A thumb lever locks a disposable syringe's piston into a pipette. Datum: the lever's pivot, a 2 × 16 mm pin that crosses the syringe's axis.

- Jaws to be squeezed: 10.2 mm wide outside, from 4 in front of the axis to 4.6 behind, 3 to 16.5 below. Each has a V-groove 0.57 deep, 1.66 behind the axis, from 4.8 below to the jaw's bottom. Each jaw's front outer edge is bevelled, 0.6 across and 1.5 back, from 3.3 below to the bottom.
- Piston head: 5.6 mm across, its top 7 below. The shut lever must press it back into the jaws.
- The handle sticks out through a slot 8.5 wide in a wall whose outer face is 17.5 in front.
- It swings 60° forward and up to open, until its top meets the rack's lower front edge, 15.1 in front and 4.9 above. It is opened only with the carriage right down, where the wall is cut away over its full width up to about 11 above the pivot; the slot goes on from there. It must stay put, with a click, both open and shut.
- Finger force up to 15 N.
- Wiped with alcohol, 15 to 40 °C; 20,000 a year.

The lever must squeeze from both sides and push from the front, so it is a fork with a block across its mouth. The fork is 14 mm wide with a 10.6 mm gap, which leaves cheeks 1.7 mm thick.

A ridge on each cheek presses into the jaw's groove. To click, a cheek has to spread by 0.8 mm. If it were joined to the block along its whole front it would be too stiff, so 1 mm slits free it for 12 mm from root to ridge. The strain is then 1.5 × 1.7 × 0.8 / 12² = 1.4 %, which acetal stands at every change of syringe. The ridges' upper ends are lower, and drop off the jaws' front edge to hold the lever open.

A nose 3 mm wide on the block meets the piston head as the lever shuts.

The handle is about 8 mm wide to pass the slot, curves out to about 29.5 mm in front and has seven grip ribs. Its underside is hollow with 1.6 mm walls, as injection moulding wants.

CAD program (build123d, mm):

```python
"""Locking lever."""

from math import radians, tan
from build123d import *

DRAFT = 0.6
CARRIAGE_W = 10.2
JAW_BOTTOM = -16.5
JAW_FRONT = -4
CLICK_Y, CLICK_TOP, CLICK_BOTTOM, CLICK_FLANK = 1.5, -5.2, -14, 37
SQUEEZE, CLICK_LIFT, OPEN_LIFT = 0.35, 0.45, 0.3  # a cheek's spread when shut, more to unlatch, and to leave the open rest
FORK_W = 14
FORK_GAP = 10.6
FORK_FRONT = -13.3
FORK_BACK = 4
CHEEK_ROOT, SLIT = -10.5, 1
HANDLE_W, HANDLE_TOP, LEVER_WALL = 7.8, -10.7, 1.6
HANDLE_BACK = [(FORK_FRONT, JAW_BOTTOM), (-27.8, -32.6)]
HANDLE_GRIP = [(-20.3, HANDLE_TOP), (-23.2, -21), (-29.4, -27.6)]
PISTON_HEAD_R = 2.8
EYE_R = 1.08


def prism(plane, points, amount, taper=0, both=False):
    with BuildPart() as part:
        with BuildSketch(plane):
            Polygon(*points, align=None)
        extrude(amount=amount, dir=plane.z_dir, taper=taper, both=both)
    return part.part


def span(u0, u1, v0, v1):
    return [(u0, v0), (u1, v0), (u1, v1), (u0, v1)]


def ridge(depth, y, low, high):
    """A pair of blunt V-ridges along z, whose crests reach so deep into the jaws' flanks."""
    crest, base = CARRIAGE_W / 2 - depth, FORK_GAP / 2 + 0.2
    half = 0.3 + (base - crest) / tan(radians(CLICK_FLANK))
    right = prism(Plane.XY.offset(low), [(crest, y - 0.3), (base, y - half), (base, y + half), (crest, y + 0.3)], high - low)
    return [right, right.mirror(Plane.YZ)]


def narrowing(width, z, y0, y1):
    """A slab of that width at z, which narrows upward by the draft."""
    return prism(Plane.XY.offset(z), span(-width / 2, width / 2, y0, y1), 25, DRAFT)


def fork_gap():
    """The room for the jaws, and two slits that free the cheeks from the block which shuts the jaws' mouth."""
    half = [(FORK_GAP / 2 - SLIT, JAW_FRONT - 0.15), (FORK_GAP / 2 - SLIT, CHEEK_ROOT), (FORK_GAP / 2, CHEEK_ROOT), (FORK_GAP / 2, 10)]
    return prism(Plane.XY.offset(HANDLE_TOP), half + [(-x, y) for x, y in half[::-1]], -8, -DRAFT)


roof, sole = HANDLE_TOP - LEVER_WALL, HANDLE_BACK[1][1]
with BuildPart() as handle:
    with BuildSketch(Plane.YZ) as side:
        with BuildLine():
            grip = ThreePointArc(*HANDLE_GRIP)
            Polyline(grip @ 1, ((grip @ 1).X - 0.2, sole), *HANDLE_BACK[::-1], (FORK_FRONT + 3, JAW_BOTTOM + 2), (FORK_FRONT + 3, HANDLE_TOP), grip @ 0)
        make_face()
        for corner, radius in ((grip @ 0, 2.5), (grip @ 1, 1.5), (((grip @ 1).X, sole), 1.1), (HANDLE_BACK[1], 1.1)):
            fillet(side.vertices().sort_by_distance(tuple(corner))[0], radius)
    extrude(amount=HANDLE_W, both=True)
    add(narrowing(HANDLE_W + 0.2, sole - 1, -40, 0), mode=Mode.INTERSECT)
    fillet([e for e in handle.edges() if abs(e.center().X) > 3 and e.center().Y < FORK_FRONT], 0.9)
    with Locations([Plane.YZ * Pos(grip @ u + (grip % u).cross(Vector(0, 0, -1)) * 0.6) for u in (0.2 + 0.095 * k for k in range(7))]):
        Cylinder(0.9, HANDLE_W - 2.4)
with BuildPart() as channel:
    add(prism(Plane.YZ, [(FORK_FRONT - 0.3, roof), (-18.6, roof), (-19.7, -17), (-21.8, -22), (-24.7, -26), (-27, -28.2), (-27.1, sole - 1), (FORK_FRONT, sole - 1)], HANDLE_W, both=True))
    add(narrowing(HANDLE_W + 0.2 - 2 * LEVER_WALL, sole - 1, -40, 0), mode=Mode.INTERSECT)
with BuildPart() as lever:
    # The fork, whose cheeks spring over the jaws and squeeze them onto the piston's head
    with BuildSketch(Plane.YZ):
        Polygon((FORK_FRONT, JAW_BOTTOM), (FORK_BACK, JAW_BOTTOM), (3.15, 0), (-2.8, 1.2), (-7.5, HANDLE_TOP), (FORK_FRONT + 0.1, HANDLE_TOP), align=None)
        Circle(3.1)
        Circle(EYE_R, mode=Mode.SUBTRACT)
    extrude(amount=FORK_W, both=True)
    add(narrowing(FORK_W, JAW_BOTTOM, -20, 10), mode=Mode.INTERSECT)
    add(handle.part)
    add([fork_gap(), channel.part], mode=Mode.SUBTRACT)
    add(prism(Plane.XY.offset(HANDLE_TOP), span(-FORK_GAP / 2, FORK_GAP / 2, -20, 10), 16, -DRAFT), mode=Mode.SUBTRACT)
    pocket = FORK_GAP / 2 - SLIT - 1.3
    add(prism(Plane.XY.offset(roof), span(-pocket, pocket, FORK_FRONT + LEVER_WALL, JAW_FRONT - LEVER_WALL), -6, -DRAFT), mode=Mode.SUBTRACT)
    # The nose that presses the head into its seat
    add(prism(Plane.XY.offset(CLICK_BOTTOM), span(-1.5, 1.5, JAW_FRONT - 0.5, -PISTON_HEAD_R), HANDLE_TOP - CLICK_BOTTOM))
    # Ridges: shut, they press in the jaws' grooves; open, their low upper ends have dropped off the jaws' front
    add(ridge(SQUEEZE + CLICK_LIFT, CLICK_Y, CLICK_BOTTOM, HANDLE_TOP) + ridge(OPEN_LIFT, CLICK_Y, HANDLE_TOP, CLICK_TOP))

result = lever.part
```
